For a DC motor that must give 1.2 N m at 3.2 A and about 3,000 rpm, this part carries the winding and leads the flux between two magnets. It is pressed on a 20.04 mm shaft seat up to a 22.8 mm collar, whose face lies 5 mm inside the end of the magnets; these are 120 degree arcs, 64 mm long with a 74 mm bore, and give about 0.3 T. The winding has 1,920 conductors of 0.6 mm wire for a 32-bar commutator, kept in by fibre wedges 6 mm wide and 1 mm thick, and workshop air cools it; 2,000 are needed a year.

Torque fixes the length. A third of the 72.5 mm circumference x 54 mm x 0.3 T gives 1.23 mWb, and 1,920 x 1.23 mWb x 3.2 A / 2π = 1.2 N m. The core leaves 0.75 mm of air and stays 5 mm inside the magnets at each end.

- The flux reverses 100 times a second, so solid iron would heat up. I stack 0.5 mm sheets: 108 a core, or 216,000 a year, which pays for a stamping die.
- Sixteen slots hold 120 wires each and serve two bars apiece. The wire's copper fills just under half of an insulated, wedged slot.
- The teeth are 4.2 mm wide all along, so none has a narrow neck that saturates first.
- Under the slots 7 mm of iron remains and carries 0.62 mWb / (7 x 54 mm²) = 1.6 T. With 5 mm it would be 2.3 T, too much for the steel.
- The slots' mouths are 2.2 mm: wide enough for the wire, too narrow for the wedges.

CAD program (FreeCAD, mm):

```python
"""Armature core. A stack of 0.5 laminations."""

from math import cos, radians, tan

import FreeCAD as App
import Part
from FreeCAD import Vector

CORE_D, CORE_L, CORE_SLOTS, SLOT_R, TOOTH_W, SLOT_MOUTH = 72.5, 54, 16, (17, 33), 4.2, 2.2
SHAFT_D = 20


def polar(shape):
    """One copy of the shape per slot, around the shaft."""
    return [shape.rotated(Vector(0, 0, 0), Vector(0, 0, 1), i * 360 / CORE_SLOTS)
            for i in range(CORE_SLOTS)]


def core_slots():
    """The slots between parallel-sided teeth."""
    half, (root, crown) = radians(180 / CORE_SLOTS), SLOT_R
    narrow, wide = (r * tan(half) - TOOTH_W / 2 / cos(half) for r in (root, crown))
    points = [(root, -narrow), (crown, -wide), (crown, wide), (root, narrow), (root, -narrow)]
    profile = Part.makePolygon([Vector(x, y, -CORE_L / 2) for x, y in points])
    slot = Part.Face(profile).extrude(Vector(0, 0, CORE_L))
    slot = slot.makeFillet(1.2, [e for e in slot.Edges if e.BoundBox.ZLength > CORE_L / 2])
    return polar(slot)


base = Vector(0, 0, -CORE_L / 2)
core = Part.makeCylinder(CORE_D / 2, CORE_L, base)
core = core.cut(Part.makeCylinder(SHAFT_D / 2, CORE_L, base))
core = core.cut(core_slots())
mouth = Part.makeBox(10, SLOT_MOUTH, CORE_L, Vector(CORE_D / 2 - 5, -SLOT_MOUTH / 2, -CORE_L / 2))
core = core.cut(polar(mouth))

result = core.removeSplitter()
Part.show(result)
```
